A robot arm stands on a pedestal made of a foot plate, a top plate and the column between them. Design the column.

1. The plates are steel, 195 mm square and parallel, with 506 mm between their facing surfaces.
2. Four M10 cap screws with 16 mm heads hold the foot plate, at the corners of a 155 mm square about the column's axis. A key must reach them from above.
3. The arm and its load weigh 320 N. Its strongest joint can put 204 N m of bending into the column, in any direction.
4. Under that moment the column may move the tool, 900 mm from the axis, by 0.5 mm at most.
5. Indoor use; ten a year.

Stiffness decides here, not strength. The bending can come from any side, so a square hollow section suits: 100 x 100 x 5 with 9 mm corners has a second moment of about 2.7 million mm⁴. The tilt is 204,000 x 506 / (210,000 x 2.7 million) = 0.00018, which moves the tool 0.16 mm. The stress stays under 4 MPa.

Mild steel welds directly to the two steel plates. The column is a stock section sawn square to 506 mm, with no holes or other features. After welding, the whole pedestal is powder coated.

Its faces are 50 mm from the axis and the screw heads begin at 77.5 - 8 = 69.5. That leaves 19.5 mm for the key.

CAD program (build123d, mm):

```python
"""Pedestal column."""

from build123d import *

DECK_Z = 175
ARM_Z = 713
COLUMN, COLUMN_WALL, COLUMN_R = 100, 5, 9
FOOT_PLATE_T = 20
TOP_PLATE_T = 12
COLUMN_L = ARM_Z - DECK_Z - FOOT_PLATE_T - TOP_PLATE_T

with BuildPart() as column:
    with BuildSketch():
        RectangleRounded(COLUMN, COLUMN, COLUMN_R)
        RectangleRounded(COLUMN - 2 * COLUMN_WALL, COLUMN - 2 * COLUMN_WALL, COLUMN_R - COLUMN_WALL, mode=Mode.SUBTRACT)
    extrude(amount=COLUMN_L)

result = column.part
```
